The shoulder's motor hangs beside its housing, and this piece holds it and hides the cables behind. Work from the shoulder axis on the housing's flat side face. There are M8 threads 48 mm fore and aft at 50 mm up, and 60 mm fore and aft at 33 mm down. A round cover, 120 mm across, stands 14 mm off the face with its screw heads. An oil drain plug, 14 mm across and 3 mm high, sits on the face 59 mm aft and 86 mm down, and must stay in reach. Cables leave a 44 mm wide tunnel 98 to 137 mm below the axis, and climb to a hole on the axis; their clip stands 50 mm off the face. Some leave outward through an M25 gland, 114 mm down. The motor's plate bolts to a plane 70 mm ahead of the axis by four M8, 28 and 48 mm off the face, 22 mm up and 54 mm down. Motor and plate weigh 12 kg, centred 137 mm off the face, and the belt pulls about 600 N toward the housing, 40 mm ahead of that plane. The turntable lies 137 mm down. We build 60 a year.

Everything inside opens toward the housing, so I mill this from one 6061-T6 block, 140 x 205 x 64 mm, and need no casting pattern.

A round pocket, 122 mm wide and 17 mm deep, clears the cover by 1 mm at its rim and 3 mm over the screw heads. Below it runs a channel 48 mm wide and 58 mm deep, which leaves 8 mm beyond the clip. The remaining 6 mm wall takes the gland.

The front is one flat, 70 mm ahead of the axis, with solid metal behind it for 18 mm deep M8 threads. The motor's weight makes 12 × 9.81 × 0.137 = 16 N m. Over the 83 mm between the screw rows that is about 195 N on the upper pair. The belt pulls 40 mm ahead of the front, so it pries at the two rear screws with 600 × 0.040 = 24 N m; about 120 mm behind the front edge, they share 200 N of it. The upper rear screw then bears about 200 N in all, which is little for M8. The heads are sunk 9 mm, so the outer face stays smooth. The bottom edge stays 2 mm above the turntable, and the sloping rear edge passes the drain plug by 1.6 mm.

The model, in CadQuery:

```python
"""Motor bracket. The origin is on the shoulder axis, 62 mm inside the housing's side face, which lies at y = -62; x is forward and z is up."""

import math
import cadquery as cq

LEAD_IN = 0.5
PITCH = {8: 1.25}
CLEARANCE = {8: 9}  # ISO 273, medium
COUNTERBORE = {8: 15}
WASHER = {8: (16, 8.4, 1.6)}  # ISO 7089, 300 HV, under the heads on the motor's plate


def corners(a, b, x=0, y=0):
    return tuple((x + i * a, y + j * b) for i, j in ((1, 1), (-1, 1), (-1, -1), (1, -1)))


def wrap(workplane, wheels):
    """The outline that a band takes anticlockwise round wheels (x, y, radius)."""

    def rim(wheel, angle):
        x, y, r = wheel
        return x + r * math.cos(math.radians(angle)), y + r * math.sin(math.radians(angle))

    onward = wheels[1:] + wheels[:1]
    outs = [
        math.degrees(math.atan2(y1 - y0, x1 - x0) - math.acos((r0 - r1) / math.hypot(x1 - x0, y1 - y0)))
        for (x0, y0, r0), (x1, y1, r1) in zip(wheels, onward)
    ]
    outline = workplane.moveTo(*rim(wheels[0], outs[0]))
    for wheel, out, next_out in zip(onward, outs, outs[1:] + outs[:1]):
        turn = (next_out - out) % 360
        outline = outline.lineTo(*rim(wheel, out)).threePointArc(rim(wheel, out + turn / 2), rim(wheel, next_out))
    return outline.close()


HOUSING_RIGHT = -62
BRACKET_FRONT, BRACKET_OUT, BRACKET_WALL = 70, -126, 6
BRACKET_PLAN = ((40, 40, 30), (-40, 40, 30), (-58, -36, 12), (-22, -125, 10), (22, -125, 10), (60, -88, 10))
BRACKET_POCKET = (122, 17)  # diameter, depth
BRACKET_CHANNEL = ((-24, 24), (-131, 24), 12)  # xs, zs, corner radius
BOOT_Z = -114
BOOT_THREAD = 25
SHOULDER_PLATE = 8
# Screws: d, length, grip, spots
BRACKET_SCREWS = (8, 70, 55, ((48, 50), (-48, 50), (-60, -33), (60, -33)))
SHOULDER_PLATE_SCREWS = (8, 25, SHOULDER_PLATE, corners(38, 10, -16, 100))  # the lower two are reached between the belt's runs
HOUSING_COVER_FACE = cq.Plane(origin=(0, HOUSING_RIGHT, 0), xDir=(1, 0, 0), normal=(0, -1, 0))
BRACKET_FACE = cq.Plane(origin=(BRACKET_FRONT, 0, 0), xDir=(0, 0, 1), normal=(1, 0, 0))  # faces forward, with its own x up and its own y to the right

depth = HOUSING_RIGHT - BRACKET_OUT
bracket = wrap(cq.Workplane(HOUSING_COVER_FACE), BRACKET_PLAN).extrude(depth)
bracket = bracket.faces("<Y").edges().chamfer(2)

# A flat-bottomed bore with a chamfered mouth.
d, pocket_depth = BRACKET_POCKET
pocket = (
    cq.Workplane("XY", origin=(0, HOUSING_RIGHT, 0))
    .polyline([(0, 0), (d / 2 + LEAD_IN, 0), (d / 2, -LEAD_IN), (d / 2, -pocket_depth), (0, -pocket_depth)])
    .close()
    .revolve(360, (0, 0, 0), (0, 1, 0))
)
bracket = bracket.cut(pocket)

xs, zs, radius = BRACKET_CHANNEL
channel = (
    cq.Workplane(HOUSING_COVER_FACE)
    .center(sum(xs) / 2, sum(zs) / 2)
    .rect(xs[1] - xs[0], zs[1] - zs[0])
    .extrude(depth - BRACKET_WALL)
    .edges("|Y")
    .fillet(radius)
)
bracket = bracket.cut(channel)

# Clearance holes, sunk for the heads
d, length, grip, spots = BRACKET_SCREWS
shanks = cq.Workplane(HOUSING_COVER_FACE).pushPoints(spots).circle(CLEARANCE[d] / 2).extrude(grip)
heads = cq.Workplane(HOUSING_COVER_FACE).workplane(offset=grip).pushPoints(spots).circle(COUNTERBORE[d] / 2).extrude(depth)
bracket = bracket.cut(shanks).cut(heads)

# Tapped holes, with the pilot drill and its 140 degree point beyond them.
d, length, grip, spots = SHOULDER_PLATE_SCREWS
tapped = math.ceil(length - grip - WASHER[d][2] + 1.5 * PITCH[d])
drill = d - PITCH[d]
floor = tapped + 2 * PITCH[d]
tap = (
    cq.Workplane("XZ")
    .polyline([
        (0, 0),
        (d / 2, 0),
        (d / 2, -tapped),
        (drill / 2, -tapped),
        (drill / 2, -floor),
        (0, -floor - drill / 2 * math.tan(math.radians(20))),
    ])
    .close()
    .revolve(360, (0, 0, 0), (0, 1, 0))
    .val()
)
taps = cq.Workplane(BRACKET_FACE).pushPoints(spots).eachpoint(lambda loc: tap.moved(loc), useLocalCoordinates=True)
bracket = bracket.cut(taps)

boot = cq.Workplane("XZ", origin=(0, BRACKET_OUT, BOOT_Z)).circle(BOOT_THREAD / 2).extrude(-BRACKET_WALL)
bracket = bracket.cut(boot)

result = bracket
```
